This is the lower cover of a reception robot's forearm and hand, in plain view of visitors. From the elbow axis, x points to the hand, y across, z up.

- It closes against a frame whose flat underside is at z = −2.5. The cover's outline there is 84 wide at x = 50, 54 at 165, 84 at 218, and ends at 270; the frame's rim stands 0.6 outside it all round.
- Frame parts hang down inside it: two spars at y 15.5 to 19 on both sides, down to z = −17 at x = 50, −11 at 135 and −6 at 198; a boss down to −9 at x 211, y −23.
- A ball of 30 radius turns round the elbow axis and must stay free.
- Six screws of 2.9 × 16 come from below, at x 56, y ±28; 125, ±24; 233, ±22. They bite into the upper cover from z = 2.5 to at most 11.5.
- The frame carries all knocks. White, smooth. 80 a year.

The cover is all free-form surface with a few bosses inside, and 80 a year won't pay for a mould. It is printed in PA12 powder, filled and painted white.

As the frame takes the knocks, a 2 mm wall is enough. The outside bulges 28 below the frame at x = 50 and 14.5 at the wrist, which clears the spars: at x = 165 the inner face beside them lies near z = −11.5 and they end at −9.

Each screw has an 8.5 boss that stands against the frame, so tightening it can't bend the shell. The head's seat is at z = −5.5, with 3 mm of nylon under it. From there a 16 mm screw ends at z = 10.5: 8 mm of grip in the upper cover, and 1 mm short of the limit. The heads sink into 5.9 holes on the underside, out of a visitor's sight until the arm is raised.

Toward the elbow the shell is cut out to a radius of 31, which leaves the ball 1 mm. Underneath, this cut alone would thin the wall from 2 mm at x = 14 to a knife edge at x = 11, which won't print cleanly and would chip. So the cover's rear end leans forward by 5.5°: from x = 10 at the seam, where it stays flush with the frame and the upper cover, to x = 12.5 at the bottom, where the wall is 1 mm thick.

CAD program (CadQuery, mm):

```python
"""Forearm underside."""

import math
import cadquery as cq

Z = cq.Vector(0, 0, 1)
SIDES = (1, -1)  # +y and -y


def sin(a):
    return math.sin(math.radians(a))


def cos(a):
    return math.cos(math.radians(a))


PASS_HOLE, HEAD_HOLE, BOSS_D = 3.2, 5.9, 8.5  # for the 2.9 screws
FRAME_T, FOREARM_WALL, FOREARM_START, SOCKET_R = 5, 2, 10, 31
REAR_LEAN = 5.5  # the rear end leans forward from the seam down, and so ends the wall where the socket leaves it 1 thick
FOREARM_SCREWS = [(x, s * y) for x, y in ((56, 28), (125, 24), (233, 22)) for s in SIDES]
FOREARM_ROWS = [  # x from the elbow, half width, depth below the frame, fullness
    (4, 33.5, 25, 2.2), (25, 39.5, 29, 2.3), (50, 42, 28, 2.3), (90, 39.5, 24, 2.3), (135, 32, 17.5, 2.3), (165, 27, 14.5, 2.3),
    (180, 31.5, 14, 2.4), (195, 38.5, 14, 2.5), (218, 42, 14.5, 2.6), (243, 32, 14.5, 2.7), (260, 22, 13, 2.7), (267, 14, 9.5, 2.4), (270, 6, 4.5, 2)]


def even(rows, count, spans):
    """So many rows at even steps, on smooth curves through the given ones; the first columns, spans of them, measure the steps."""
    steps = [math.dist(a[:spans], b[:spans]) for a, b in zip(rows, rows[1:])]
    rates = [[(v - u) / h for u, v in zip(a, b)] for a, b, h in zip(rows, rows[1:], steps)]
    slopes = [rates[0], *([(p * k + q * h) / (h + k) for p, q in zip(a, b)] for a, b, h, k in zip(rates, rates[1:], steps, steps[1:])), rates[-1]]
    out = []
    for i in range(count):
        s, k = i * sum(steps) / (count - 1), 0
        while k < len(steps) - 1 and s > steps[k]:
            s, k = s - steps[k], k + 1
        t, h = s / steps[k], steps[k]
        out.append([(1 + 2 * t) * (1 - t) ** 2 * a + t * (1 - t) ** 2 * h * p + t * t * (3 - 2 * t) * b + t * t * (t - 1) * h * q
                    for a, b, p, q in zip(rows[k], rows[k + 1], slopes[k], slopes[k + 1])])
    return out


def reach(a, n):
    """Radius of a unit superellipse at the angle a."""
    return (abs(cos(a)) ** n + abs(sin(a)) ** n) ** (-1 / n)


def arch(x, wide, below, n, count=18):
    """Points of half a section, from +y under the frame to -y."""
    points = []
    for k in range(count + 1):
        a = 180 * k / count
        r = reach(a, n)
        points.append(cq.Vector(x, wide * r * cos(a), -FRAME_T / 2 - below * r * sin(a)))
    return points


def inset(arches, wall, ends):
    """The arches one wall further in; the first and last stay flat, and move in by ends."""
    moved = []
    for i, row in enumerate(arches):
        before, after = arches[max(i - 1, 0)], arches[min(i + 1, len(arches) - 1)]
        centre, new = (row[0] + row[-1]) * 0.5, []
        for k, p in enumerate(row):
            along = row[k + 1] - row[k - 1] if 0 < k < len(row) - 1 else Z * -1
            normal = along.cross(after[k] - before[k]).normalized()
            new.append(p + normal * math.copysign(wall, normal.dot(centre - p)))
        if i == 0:
            new = [cq.Vector(centre.x + ends[0], p.y, p.z) for p in new]
        elif i == len(arches) - 1:
            new = [cq.Vector(centre.x - ends[1], p.y, p.z) for p in new]
        moved.append(new)
    return moved


def section_edge(points):
    ways = [Z * -(points[1] - points[0]).Length, Z * (points[-1] - points[-2]).Length]
    return cq.Edge.makeSpline(points, tangents=ways, parameters=list(range(len(points))), scale=False)


def half_body(arches, wall=0.0, ends=(-1, -1)):
    """A smooth solid through the arches, flat on its parting plane. With a wall: the room inside, which reaches 0.3 past that plane."""
    if wall:
        arches = [[row[0] + Z * 0.3, *row[1:-1], row[-1] + Z * 0.3] for row in inset(arches, wall, ends)]
    wires = [cq.Wire.assembleEdges([section_edge(row), cq.Edge.makeLine(row[-1], row[0])]) for row in arches]
    return cq.Workplane(obj=cq.Solid.makeLoft(wires))


def rods(d, z, length):
    """Rods down from the height z, one at each screw."""
    return cq.Workplane("XY", origin=(0, 0, z)).pushPoints(FOREARM_SCREWS).circle(d / 2).extrude(-length)


UNDER_SEAT = -FRAME_T / 2 - 3
arches = [arch(*row) for row in even(FOREARM_ROWS, 56, 2)]

room = half_body(arches, FOREARM_WALL, (-1, FOREARM_WALL)).cut(rods(BOSS_D, 0, 40), clean=False)

rear = (
    cq.Workplane("XY")
    .box(20, 100, 100)
    .translate((-10, 0, 0))
    .rotate((0, 0, 0), (0, 1, 0), -REAR_LEAN)
    .translate((FOREARM_START, 0, -FRAME_T / 2))
)

# The room for the elbow's ball at the forearm's rear
elbow_socket = cq.Workplane("XY").sphere(SOCKET_R).rotate((0, 0, 0), (0, 0, 1), 180)

result = (
    half_body(arches)
    .cut(room, clean=False)
    .cut(rear, clean=False)
    .cut(elbow_socket, clean=False)
    .cut(rods(PASS_HOLE, 1, 50), clean=False)
    .cut(rods(HEAD_HOLE, UNDER_SEAT, 50), clean=False)
)
```
